Inside a boat's equipment box, a sonar head lies screen up with a wireless bridge beside it. They need one carrier that lifts out for service. Build rate: 10 a year.

Datum: middle of the head, on top of two ledges along the walls; x aft, y to starboard.

- Ledges: from y = ±114 to the walls at ±136.5. M4 threads at x = -93 and 122, y = ±123.
- Head: bezel 280 x 170 mm, 58 mm high from its seat to the top of its keys, M4 threads at x = ±120, y = ±73. Its back, 180 x 120 mm and 42 mm deep, points down; plugs stand 22 mm out from both its ends.
- Bridge: 90 x 40 mm, M3 threads at x = -55 and 5, y = 108.
- The battery lifts out ahead of x = -144. Other gear starts at x = 151.
- Lid: 72 mm above the ledges.
- Load: 1.8 kg, three times over in bumps.
- It must be lifted by hand, fully loaded.

The head is too deep to stand on a plate under the lid, so its back has to hang through one. A flat tray with a window does that, routed from 4 mm ABS. It insulates, and needs no bends or tooling. It must not be laser cut: ABS melts at the edge, and its fumes contain hydrogen cyanide.

The window is 236 x 124 mm. It clears the back by 2 mm at the sides and by 28 mm at the ends, where the 22 mm plugs go. The tray is 282 x 262 mm. It stops 3 mm short of the battery's path and 5.5 mm from each wall.

The tray is weakest across the strips at the window's ends, 23 mm wide. Three times 1.8 kg is 53 N, or 13 N at each head screw, 41 mm in from the ledge. If the strips carried it all, they would see about 9 MPa, which is low for ABS.

Two hand slots, 80 x 22 mm, lie between head and ledges near the aft end. Screw holes are 4.5 mm, and 3.4 mm for the bridge.

CAD program (build123d, mm):

```python
"""Sonar tray. Carries head and bridge, and stays in while the battery is changed. The head's back and plugs hang through its window.
The middle of the head lies at x = 518 here; y and z are the brief's"""

from build123d import *

CLEARANCE = {3: 3.4, 4: 4.5, 5: 5.5, 6: 6.6}
BOX_X = 555
TRAY_T, TRAY_W, TRAY_SCREW_Y = 4, 262, 123
SONAR_TRAY_SCREWS = (-130, 85)
SONAR_TRAY_X = (377, 659)
HAND_SLOT_AT, HAND_SLOT = (594, 100), (80, 22)
SONAR_X = 518
SONAR_SCREWS = [(x, y) for x in (-120, 120) for y in (-73, 73)]
SONAR_WINDOW = (236, 124)
BRIDGE_AT = (493, 108)
BRIDGE_HOLES = [(-30, 0), (30, 0)]
CUT = Mode.SUBTRACT


def tray_screws(places):
    return [(BOX_X + x, side * TRAY_SCREW_Y) for x in places for side in (-1, 1)]


BRIDGE_SCREWS = [(BRIDGE_AT[0] + x, BRIDGE_AT[1] + y) for x, y in BRIDGE_HOLES]

with BuildPart() as tray:
    with BuildSketch():
        with Locations((sum(SONAR_TRAY_X) / 2, 0)):
            RectangleRounded(SONAR_TRAY_X[1] - SONAR_TRAY_X[0], TRAY_W, 6)
        with Locations(*tray_screws(SONAR_TRAY_SCREWS), *[(SONAR_X + x, y) for x, y in SONAR_SCREWS]):
            Circle(CLEARANCE[4] / 2, mode=CUT)
        with Locations((SONAR_X, 0)):
            RectangleRounded(*SONAR_WINDOW, 6, mode=CUT)
        with Locations(*BRIDGE_SCREWS):
            Circle(CLEARANCE[3] / 2, mode=CUT)
        with Locations(*[(HAND_SLOT_AT[0], side * HAND_SLOT_AT[1]) for side in (-1, 1)]):
            SlotOverall(*HAND_SLOT, mode=CUT)
    extrude(amount=TRAY_T)

result = tray.part
```
